This hub connects a track sprocket to its drive shaft on a small tracked mower.

Datum: the outer face of the last bearing's inner ring, 33.6 mm across, against which the hub is clamped by a nut and washer at its far end.
- Shaft: 22 mm, with a 6 × 6 × 25 mm round-ended key centred 23 mm out, standing 2.5 mm proud.
- A rubber shaft seal for 32 mm runs on the hub from 0.5 to 7.5 mm out.
- The bearing housing, 62 mm across, ends 8 mm out.
- Sprocket: 12 mm steel plate with a 38 mm bore, its middle 43 mm out.
- Torque: 80 N m at peak, in both directions.
- Mud and water outside the seal.
- Yearly need: 400.

Three diameters follow from the neighbours. A 32 mm nose presses on the bearing's inner ring and carries the seal's lip. Past the housing, with 2 mm to spare, the hub grows to 46 mm. A 37.7 mm seat, 12 mm long, takes the sprocket against that shoulder, where it is welded. The whole hub is 49 mm long.

At 80 N m the key pushes with 80 / 0.011 = 7.3 kN on 19 × 2.5 mm, or 153 MPa. S355 bears that in both directions. The keyway is broached right through and leaves only 2.2 mm of wall in the nose, but the key itself lies under the 46 mm part, where the wall is 9.2 mm.

The hub is turned from bar. Bore and keyway are finished after the sprocket is welded on, since the heat pulls them out of true. The seal's track, the bore with its keyway and both end faces are masked from the powder coat, which would keep the hub off its shaft and creep under the nut's clamping.

CAD program (build123d, mm):

```python
"""Sprocket hub. z runs outward from the gearbox's face, 73 mm inboard of the bearing ring's outer face, so the hub spans z = 73 to 122."""

import math
from build123d import *

TRACK_Y = 432
SPROCKET_T = 12
AXLE_BEARING = (25, 52, 15, 33.6)
GEARBOX_Y = 316
AXLE_HOUSING_END = 397
AXLE_BEARINGS_Y = (323, 374)
SEAT_D = 22
KEY = 6
KEY_RISE = 2.8
NOSE_D = 32
HUB_START = AXLE_BEARINGS_Y[1] + AXLE_BEARING[2]
HUB_END = TRACK_Y + SPROCKET_T / 2
SPROCKET_BORE = 38


def outline(points):
    """A face through points (x, y) or (x, y, corner radius)."""
    corners = []
    for before, point, after in zip([points[-1], *points], points, [*points[1:], points[0]]):
        here = Vector(*point[:2])
        back, on = ((Vector(*p[:2]) - here).normalized() for p in (before, after))
        if len(point) == 2:
            corners.append([here])
            continue
        half = math.radians(back.get_angle(on)) / 2
        reach, rise = point[2] / math.tan(half), point[2] / math.sin(half) - point[2]
        corners.append([here + back * reach, here + (back + on).normalized() * rise, here + on * reach])
    with BuildSketch() as face:
        with BuildLine():
            for corner, following in zip(corners, [*corners[1:], corners[0]]):
                if len(corner) == 3:
                    ThreePointArc(*corner)
                Line(corner[-1], following[0])
        make_face()
    return face.sketch


def section(profile):
    """Half the section of a round piece, from points (radius, z), to be revolved about z."""
    return Plane.XZ * outline(profile)


def shifted(points, start):
    return [(r, y - start) for r, y in points]


def block(x, y, z, mode=Mode.ADD):
    """A box between the limits x, y and z, in the part being built."""
    with Locations(tuple(min(v) for v in (x, y, z))):
        Box(*(abs(b - a) for a, b in (x, y, z)), align=Align.MIN, mode=mode)


def from_gearbox(points):
    return shifted(points, GEARBOX_Y)


SPROCKET_HUB = from_gearbox([
    (SEAT_D / 2 + 0.5, HUB_END), (SPROCKET_BORE / 2 - 0.65, HUB_END), (SPROCKET_BORE / 2 - 0.15, HUB_END - 0.5), (SPROCKET_BORE / 2 - 0.15, HUB_END - SPROCKET_T), (23, HUB_END - SPROCKET_T),
    (23, AXLE_HOUSING_END + 3), (22, AXLE_HOUSING_END + 2), (NOSE_D / 2, AXLE_HOUSING_END + 2), (NOSE_D / 2, HUB_START + 1), (NOSE_D / 2 - 0.5, HUB_START), (SEAT_D / 2 + 0.5, HUB_START),
    (SEAT_D / 2, HUB_START + 0.5), (SEAT_D / 2, HUB_END - 0.5)])


def keyway(bore=SEAT_D, width=KEY, rise=KEY_RISE):
    """A keyway on +x, right through the hub being built."""
    block((0, bore / 2 + rise), (-width / 2, width / 2), (-200, 200), Mode.SUBTRACT)


with BuildPart() as hub:
    revolve(section(SPROCKET_HUB), Axis.Z)
    keyway()

result = hub.part
```
